A sidewalk delivery robot carries a red marker on a thin upright pole, so that drivers see it over parked cars.

- Pole: glass-fibre rod, 6 mm in diameter. It ends 167 mm above the marker's lower edge.
- A 12 mm ferrule on the pole ends at that lower edge and supports the marker from below.
- Seen from ahead or behind: at least 130 mm wide. Seen from the side: at least 80 mm wide. At least 150 mm high.
- It must show in still air and keep its form in gusts of 20 m/s from any side.
- Outdoors all year, in sun and rain.
- 1,000 a year.

The marker must show from every side without wind, which rules out cloth. A flat plate would vanish when seen edge on. I fold one sheet round the pole into a V of 80 degrees that opens rearward. With wings 116 mm long it measures about 156 mm across from behind and 91 mm from the side, and stands 175 mm high.

Polycarbonate, 1.5 mm thick, is tough enough to be knocked. Plain sheet would yellow and turn brittle in the sun, so it must be a grade with UV protection on both faces. A 20 m/s gust square on one wing gives about 5 N at some 55 mm from the fold: 275 Nmm on 164 x 1.5²/6 = 61 mm³, or about 4.5 MPa.

The blank is routed and folded hot, which needs no mould at 1,000 a year. A laser would char the edges of polycarbonate. The fold's inner radius is 3.05 mm, so it hugs the 6 mm rod for 100 degrees and leaves a thin gap for adhesive. The lower edge rises toward the rear, and the rear corners are rounded to 12 mm.

The model, in CadQuery:

```python
"""Vane. A stiff red sheet, folded round the pole to a V that opens rearward."""

import cadquery as cq

POLE_D = 6
VANE_T, VANE_SPREAD, VANE_H = 1.5, 40, 175
VANE_WING = [(0, 0), (20, 0), (116, 52), (116, VANE_H + 1.3), (0, 164)]

r, half = POLE_D / 2 + 0.05, 90 - VANE_SPREAD

fold = (
    cq.Workplane("XZ")
    .moveTo(r, 0)
    .rect(VANE_T, VANE_WING[-1][1], centered=False)
    .revolve(2 * half, (0, 0), (0, 1))
    .rotate((0, 0, 0), (0, 0, 1), 180 - half)
)

wing = (
    cq.Workplane("XZ", origin=(0, r + VANE_T, 0))
    .polyline(VANE_WING)
    .close()
    .extrude(VANE_T)
    .edges("|Y and >X")
    .fillet(12)
    .rotate((0, 0, 0), (0, 0, 1), VANE_SPREAD)
)

result = fold.union(wing).union(wing.mirror("XZ"))
```
